A folding propeller blade of glass-filled nylon needs a lining in its pivot eye. The blade turns on it when folded by hand, and pulls on it in flight.

- Pivot: a steel shoulder screw, 4.96 mm in diameter.
- The blade's root is 17 mm wide and 4.4 mm thick. Its eye will be moulded to suit the lining, with a thin gap for adhesive.
- Root and washers lie in a 6 mm gap between two hub plates. The lining must never be clamped there.
- The washers round it have 8.4 mm bores.
- Pull at full speed: 790 N. The nylon may bear 25 MPa.
- The blade may tip by half a degree at most.
- Outdoor use, no lubrication; 1,440 a year.

Directly on the screw, the nylon would bear 790 / (5 x 4.4) = 36 MPa, which is too much. An 8 mm outside diameter brings that down to 22 MPa; 7 mm would still give 25.6. Eight also passes through the washers' 8.4 mm bores.

Phosphor bronze runs dry on steel for occasional folding. The pull on its bore is 790 / (5 x 5.8) = 27 MPa, which is light for it. The piece is a plain ring, so it is drilled, reamed and parted from bar on a lathe.

It is 5.8 mm long. That leaves 0.2 mm in the gap, so tightening the hub can't trap it. The length also guides the blade: 0.04 mm of play over 5.8 mm lets it tip by 0.4°. The bore is reamed to 5 mm to hold that play.

The model, in CadQuery:

```python
"""Blade bush. Bonded into the blade's eye. It takes the 790 N of pull on the shoulder screw, and keeps the root from tipping"""

import cadquery as cq

SHOULDER_SCREW_D = 5
EYE_D = 8
EYE_L = 5.8

result = cq.Workplane("XY").circle(EYE_D / 2).circle(SHOULDER_SCREW_D / 2).extrude(EYE_L)
```
